A motor kit drives a small linear axis through a jaw coupling with an elastic spider; the axis has to bring one half. It must pass 0.716 N m without slip and come off again with a hand key. The shaft end is 7.99 mm across and 8 mm long, above a shoulder on which the hub stands. The jaws mate with a size 16 spider: two of them, 60° wide, between diameters 10 and 15 mm, from 13.5 to 18.8 mm above the shoulder. The lowest 5 mm turn inside a 22 mm bore, which has an 8 mm wide slot for the key from 0.8 mm above the shoulder. Speed is 1200 rpm; 4000 a year.

A set screw would mark the shaft and pull the hub off centre, so I clamp: an 8 mm bore, one 0.6 mm slit and an M2 screw across it, 3.3 mm above the shoulder where the key slot reaches it. At 0.5 N m the screw pulls about 0.5 / (0.2 × 0.002) = 1250 N. Over its 2.07 mm² that is 604 MPa, more than the 580 MPa proof stress of class 8.8, so the screw is class 12.9. Even without the leverage of the hub, 0.15 × 1250 N × 8 mm = 1.5 N m, twice what is needed.

Only 2.9 mm of M2 thread is engaged, which is why the hub is 7075-T6 and not a softer aluminium. The base is 16.5 mm across to give the screw some metal; its head reaches about 9.2 mm from the axis and clears the 11 mm bore radius.

The body is turned and reamed, then the jaws are milled, with 0.5 mm radii at their roots and 0.7 mm chamfers at the tips to find the spider. Above the clamp the bore opens to 10 mm.

The part in build123d (millimetres):

```python
"""Coupling hub. Clamping hub of a jaw coupling, size 16; the motor kit brings its mate and the spider."""

from build123d import *

CLEAR = {2: 2.2, 3: 3.4, 5: 5.5}
HUB_STEPS = ((16.5, 6.5), (15.2, 8.2), (13.7, 11.2), (15.2, 13.5))
JAW_D, JAW_BORE, JAW_TOP, JAW_ANGLE, JAW_CHAMFER = 15, 10, 18.8, 60, 0.7
JAW_GROOVE_D, JAW_GROOVE_Z, JAW_GROOVE_W, JAW_ROOT_R = 14.2, 16.8, 1, 0.5
HUB_SLIT = 0.6
HUB_BORE = 8
HUB_SCREW_Y, HUB_SCREW_Z, HUB_SEAT_X, HUB_SEAT_D = -6, 3.3, -2.8, 4

outline, z = [(HUB_BORE / 2 + 0.3, 0)], 0
for d, top in HUB_STEPS:
    outline += [(d / 2, z), (d / 2, top)]
    z = top
jaw, neck, clamp_top = JAW_D / 2, JAW_GROOVE_D / 2, HUB_STEPS[1][1]
outline += [(jaw, z), (jaw, JAW_GROOVE_Z), (neck, JAW_GROOVE_Z), (neck, JAW_GROOVE_Z + JAW_GROOVE_W), (jaw, JAW_GROOVE_Z + JAW_GROOVE_W),
            (jaw, JAW_TOP - JAW_CHAMFER), (jaw - JAW_CHAMFER, JAW_TOP), (JAW_BORE / 2 + JAW_CHAMFER, JAW_TOP), (JAW_BORE / 2, JAW_TOP - JAW_CHAMFER),
            (JAW_BORE / 2, clamp_top), (HUB_BORE / 2, clamp_top), (HUB_BORE / 2, 0.3)]
with BuildPart() as hub:
    with BuildSketch(Plane.XZ):
        Polygon(*outline, align=None)
    revolve(axis=Axis.Z)
    # The gaps between the jaws: four radial flanks, rounded at the root and chamfered at the tip
    for turn, way in ((JAW_ANGLE / 2, 1), (-JAW_ANGLE / 2, -1), (180 + JAW_ANGLE / 2, 1), (180 - JAW_ANGLE / 2, -1)):
        with BuildSketch(Plane.YZ.rotated((0, 0, turn))) as gap:
            Polygon((0, z), (way * JAW_D / 2 + way, z), (way * JAW_D / 2 + way, JAW_TOP), (-way * JAW_CHAMFER, JAW_TOP),
                    (0, JAW_TOP - JAW_CHAMFER), align=None)
            fillet([v for v in gap.vertices() if (v.X, v.Y) == (0, z)], JAW_ROOT_R)
        extrude(amount=JAW_D, mode=Mode.SUBTRACT)
    Box(HUB_SLIT, JAW_D, z, align=(Align.CENTER, Align.MAX, Align.MIN), mode=Mode.SUBTRACT)
    # Seat, clearance hole and thread of the clamp screw
    for d, x, reach in ((HUB_SEAT_D, HUB_SEAT_X, -JAW_D), (CLEAR[2], 0, -JAW_D), (2, 0, JAW_D)):
        with BuildSketch(Plane.YZ.offset(x)):
            with Locations((HUB_SCREW_Y, HUB_SCREW_Z)):
                Circle(d / 2)
        extrude(amount=reach, mode=Mode.SUBTRACT)

result = hub.part
```
